- Closes the greased reducer of a robot's wrist joint and carries the outer bearing of its input shaft.
- All heights are from the reducer's end face, outward positive.
- Reducer: 72 mm across, with a 54 mm recess, an O-ring of 57 mm bore in its face, and eight M3 screws on a 66 mm circle that also hold the reducer.
- Bearing: sealed, 8 × 19 × 6 mm, from 0.5 to 6.5 mm. The shaft's other bearing is centred at −17.5 mm.
- Inside, the wave generator's disc turns below −5.5 mm.
- Outside, a belt pulley 41 mm across turns from 8 mm upward; its hub, 12.5 mm across, reaches in to the bearing at 6.5 mm. Its belt pulls with up to 54 N, centred at 11.5 mm, besides its pretension.
- Shaft speed up to 4,540 rpm.
- Grease must be filled in after assembly.
- 10,000 a year.

The belt pulls beyond the bearing, so the cap carries more than the pull itself: 54 × 29 / 21 = 75 N, plus its share of the pretension. That is little for aluminium. What matters is that the bearing runs true to the reducer, so a spigot of 53.96 mm centres the cap in the 54 mm recess, and its bore is turned to match.

The flange is 3 mm thick, covers the O-ring, and shares the reducer's eight screws. A 26 mm boss rises to 7.5 mm and stays 0.5 mm under the pulley. Inside it the bearing rests against a 1 mm lip at the outer end, and a snap ring in a 19.8 mm groove holds it from within. The bearing's own seals keep the grease in, so no shaft seal takes up length.

One M5 hole, 23.5 mm off centre, takes the grease and then a plug. The cap is turned from both ends in 6061-T6 and drilled.

The part in CadQuery (millimetres):

```python
"""J5 input cap."""

import cadquery as cq

FIT = 0.04  # clearance off a pilot

# the J5 unit
OD, PCD, SCREWS, RECESS = 72, 66, 8, 54

# the J5 spindle
BEARING = (8, 19, 6)  # bore, outside, width
SPAN = 9

# the cap
T, BOSS, START, LIP = 3, 26, -2.5, 1
BOTTOM = -2
EDGE = 0.3  # chamfer of every standing corner

PORTS = [(23.5, 0)]  # plugs in the caps: for grease, or to fill and drain the oil
PLUG_D = 5
CLEAR = 3.4
GROOVE, RING = 19.8, 1.2  # snap ring SB, without lugs: groove, thickness

d, outside, width = BEARING
shoulder = START + SPAN
end = shoulder + LIP
wall = START + SPAN - width - RING - 0.1  # the ring has 0.1 of play in its groove

pilot_r = (RECESS - FIT) / 2
flange_r = OD / 2
boss_r = (BOSS - FIT) / 2
bore_r = outside / 2
groove_r = GROOVE / 2
lip_r = (outside - (outside - d) / 4) / 2

# The half section, as (radius, z)
half_section = [
    # outside
    (pilot_r - EDGE, BOTTOM),
    (pilot_r, BOTTOM + EDGE),
    (pilot_r, 0),
    (flange_r - EDGE, 0),
    (flange_r, EDGE),
    (flange_r, T - EDGE),
    (flange_r - EDGE, T),
    (boss_r, T),
    (boss_r, end - EDGE),
    (boss_r - EDGE, end),
    # inside, with the groove for the snap ring
    (lip_r + EDGE, end),
    (lip_r, end - EDGE),
    (lip_r, shoulder + EDGE),
    (lip_r + EDGE, shoulder),
    (bore_r, shoulder),
    (bore_r, wall + RING + 0.1),
    (groove_r, wall + RING + 0.1),
    (groove_r, wall),
    (bore_r, wall),
    (bore_r, BOTTOM + EDGE),
    (bore_r + EDGE, BOTTOM),
]

cap = (
    cq.Workplane("XZ")
    .polyline(half_section)
    .close()
    .revolve(360, (0, 0, 0), (0, 1, 0))
)

# unit screws, half a step off the axes, and plugs
cap = (
    cap.copyWorkplane(cq.Workplane("XY", origin=(0, 0, T)))
    .polarArray(PCD / 2, 180 / SCREWS, 360, SCREWS)
    .hole(CLEAR)
    .pushPoints(PORTS)
    .hole(PLUG_D)
)

result = cap
```
